The oil in a prosthetic knee's damper swells and shrinks with temperature, and a small floating piston has to follow it, with oil on one face and air and a spring on the other. It runs in a hard-anodised 13 mm bore, 7.8 mm deep from its floor to the rim of the cap that closes it, and must sweep at least 530 mm³; the spring is 8 mm across and pushes with 10 to 33 N, and the oil there never sees working pressure. It moves slowly and seldom, must not leak or jam over years, and is needed 600 times a year.

Sweeping 530 mm³ in a 13 mm bore takes 4 mm of travel, so the piston may be at most 3.8 mm long. I make it 3.6, which gives 4.2 mm and 557 mm³.

That is short for its width, so it needs a close fit: 12.92 mm, or 0.04 mm a side. Brass turns cleanly to that size, does not rust on the air side and is softer than the anodised wall.

A groove at mid-length, 10.5 mm in diameter, takes a 1.5 mm O-ring with 0.25 mm of squeeze, enough for oil without pressure and light enough to slide under the spring. The back is bored 8.4 mm to seat and centre the spring, down to a 1 mm crown. About 1 mm of wall is left between that bore and the groove. The oil edge is chamfered 0.3 mm to enter the bore.

The part in CadQuery (millimetres):

```python
"""Air piston. Parts the oil from the air and the spring behind it; z = 0 is its oil face."""

import cadquery as cq

SMALL_LEAD = 0.3
SEAL_GROOVE_W = {1: 1.4, 1.5: 2}          # by cord
AIR_BORE = 13
FLOAT_L = 3.6
FLOAT_CROWN = 1
FLOAT_GROOVE = 10.5
AIR_SPRING_ROOM = 8.4


def turned(*points):
    """Solid of revolution about z through (diameter, z)."""
    return (
        cq.Workplane("XZ")
        .polyline([(d / 2, z) for d, z in points])
        .close()
        .revolve(360, (0, 0), (0, 1))
    )


def groove(d, z, width):
    return turned((d, z - width / 2), (d + 8, z - width / 2), (d + 8, z + width / 2), (d, z + width / 2))


d = AIR_BORE - 0.08
piston = turned(
    (0, 0),
    (d - 2 * SMALL_LEAD, 0),
    (d, SMALL_LEAD),
    (d, FLOAT_L),
    (AIR_SPRING_ROOM, FLOAT_L),
    (AIR_SPRING_ROOM, FLOAT_CROWN),
    (0, FLOAT_CROWN),
).cut(groove(FLOAT_GROOVE, FLOAT_L / 2, SEAL_GROOVE_W[1.5]))

result = piston
```
